This side wall of a circuit breaker's pole, 1,500 a year, holds live parts at 690 V and must be dead outside; places here are mm behind the terminal ends and above the pole's underside. A 16 mm tie rod passes at (94, 153) and a 16 mm peg at (238, 46), while the inner face takes 25 x 20 mm insulating beams at (132, 60) and (202, 25), a 16 x 10 mm live bridge at (97, 115), a live rod's 9.5 mm sleeve at (179, 156), an 8.5 mm axle head at (188, 137), all up to 3 mm deep, and an 11 mm pivot bush, 8 mm deep, at (109, 87). M5 screws enter beams and rod from outside, a lead is tied at (136, 20), a transformer reaches 93.5 mm back and 77 mm high, a live terminal with its edge 12 mm inside the wall reaches 113 mm back between 120 and 135 mm high, and a fault puts 3.3 kN on the beams, 1 kN on the bridge and 1.6 kN on the bush.

Seats on one face, pockets on the other and insulation between them suit compression-moulded BMC, a glass-filled polyester, with at least 1 degree of draft. At 12 mm thick, the wall keeps 3.4 mm behind the blind bush seat, so the live pivot never reaches the outside.

Beams, bridge, sleeve and axle head sit in 3 mm recesses with 0.3 mm of play all round. If one beam carried all 3.3 kN, its seat would see 3,300 / (25 × 3) = 44 MPa. The three outer screw heads lie in wells 6 mm deep, which leave 3 mm of moulding to clamp; resin must cover the live rod's screw.

Outside pockets, 6 mm deep, save compound and leave full-depth ribs. The front edge steps back from 77 to 95 mm low down, behind the transformer. Rod and peg get holes of at least 16.5 mm, and the lead's tie a 5 mm one. The wall has no window beside the live terminal, whose edge is only 24 mm in from the outer face: through an 18 x 11 mm one, a wire or screwdriver could reach 690 V, and nothing here needs it. The dead side is still to be tested.

The model, in CadQuery:

```python
"""Right cheek."""

from math import cos, radians, sin
import cadquery as cq

DRAFT = 1
BAR_T = 15
UPPER_Z = 120
LOWER_Z = 35
SCREW_Y = 97
BRIDGE_W, BRIDGE_T = 16, 10
CHEEK_T = 12
CHEEK_TOP = 168
CHEEK_FRONT = 77
CHEEK_STEP = 95
CHEEK_BACK = 256
CHEEK = [(CHEEK_STEP, 17, 1), (CHEEK_BACK, 0, 1), (CHEEK_BACK, 58, 25), (184, CHEEK_TOP, 10),
         (CHEEK_FRONT, CHEEK_TOP, 16), (CHEEK_FRONT, 110, 1), (CHEEK_STEP, 95, 1)]
TIE_HOLE, TIE_HOLES = 16.5, [(94, 153), (238, 46)]
POCKET_DEPTH, POCKET_R, BOSS_D = 6, 2, 18
POCKETS = [[(108, 147), (154, 119), (167, 147), (167, 163), (108, 163)], [(110, 98), (148, 114), (110, 138)],
           [(120, 95), (132, 76), (147, 106)], [(162, 115), (226, 72), (239, 72), (191, 147), (177, 147)],
           [(140, 75), (230, 58), (156, 110)], [(143, 28), (218, 22), (218, 54), (143, 67)]]
SEAT_DEPTH, SEAT_PLAY, SCREW_CORE, HEAD_BORE, HEAD_DEPTH = 3, 0.6, 6, 11, 6
BEAM_W = 25
BEAM_H = 20
BEAMS = [(132, LOWER_Z + BAR_T + BEAM_H / 2), (202, LOWER_Z - BEAM_H / 2)]
PIVOT = (109, 87)
STROKE = 20
BUSH_HOLE = 11
BUSH_L = 8
ROD_AT = (179, 156)
SLEEVE_D = 9.5
CAP_HEAD = (8.5, 5)
ROCKER_ON_CARRIER = (91, 20)
LEAD_TIE = (136, 20)
LEAD_TIE_HOLE = 5


def turned(point, angle, origin=(0, 0)):
    """A point of a frame that stands at origin, turned by angle."""
    c, s = cos(radians(angle)), sin(radians(angle))
    return (origin[0] + point[0] * c - point[1] * s, origin[1] + point[0] * s + point[1] * c)


ROCKER = turned(ROCKER_ON_CARRIER, STROKE, PIVOT)


def outline(corners):
    """A sketch from corners (u, v, radius)."""
    points = [corner[:2] for corner in corners]
    sketch = cq.Sketch().polygon([*points, points[0]])
    for u, v, radius in corners:
        sketch = sketch.reset().vertices(cq.selectors.NearestToPointSelector((u, v, 0))).fillet(radius)
    return sketch.reset()


def cheek_seats():
    """The seats of bridge, beams, cross rods and bush in a cheek's inner face"""
    seats = (
        cq.Workplane("YZ")
        .pushPoints(BEAMS)
        .rect(BEAM_W + SEAT_PLAY, BEAM_H + SEAT_PLAY)
        .moveTo(SCREW_Y, UPPER_Z - BRIDGE_T / 2)
        .rect(BRIDGE_W + SEAT_PLAY, BRIDGE_T + SEAT_PLAY)
        .moveTo(*ROD_AT)
        .circle((SLEEVE_D + SEAT_PLAY) / 2)
        .moveTo(*ROCKER)
        .circle((CAP_HEAD[0] + SEAT_PLAY) / 2)
        .extrude(SEAT_DEPTH, taper=DRAFT)
    )
    bush = (
        cq.Workplane("YZ", origin=(BUSH_L + SEAT_PLAY, 0, 0))
        .moveTo(*PIVOT)
        .circle(BUSH_HOLE / 2)
        .extrude(-BUSH_L - SEAT_PLAY, taper=-DRAFT)
    )
    return seats.union(bush)


screws = [*BEAMS, ROD_AT]
outside = cq.Workplane("YZ", origin=(CHEEK_T, 0, 0))

part = (
    cq.Workplane("YZ")
    .placeSketch(outline(CHEEK))
    .extrude(CHEEK_T, taper=DRAFT)
    .faces(">X")
    .edges()
    .fillet(0.6)
)

for corners in POCKETS:
    pocket = outline([(*corner, POCKET_R) for corner in corners])
    part = part.cut(outside.placeSketch(pocket).extrude(-POCKET_DEPTH, taper=2 * DRAFT))

boss = cq.Solid.makeCone(BOSS_D / 2 + 0.5, BOSS_D / 2, CHEEK_T, cq.Vector(0, *BEAMS[1]), cq.Vector(1, 0, 0))
part = part.union(cq.Workplane(obj=boss))

tie_holes = (
    cq.Workplane("YZ")
    .pushPoints(TIE_HOLES)
    .circle(TIE_HOLE / 2)
    .moveTo(*LEAD_TIE)
    .circle(LEAD_TIE_HOLE / 2)
    .extrude(CHEEK_T, taper=-DRAFT)
)
screw_cores = outside.pushPoints(screws).circle(SCREW_CORE / 2).extrude(-CHEEK_T, taper=DRAFT)
head_bores = outside.pushPoints(screws).circle(HEAD_BORE / 2).extrude(-HEAD_DEPTH, taper=DRAFT)

result = part.cut(tie_holes).cut(screw_cores).cut(cheek_seats()).cut(head_bores)
```
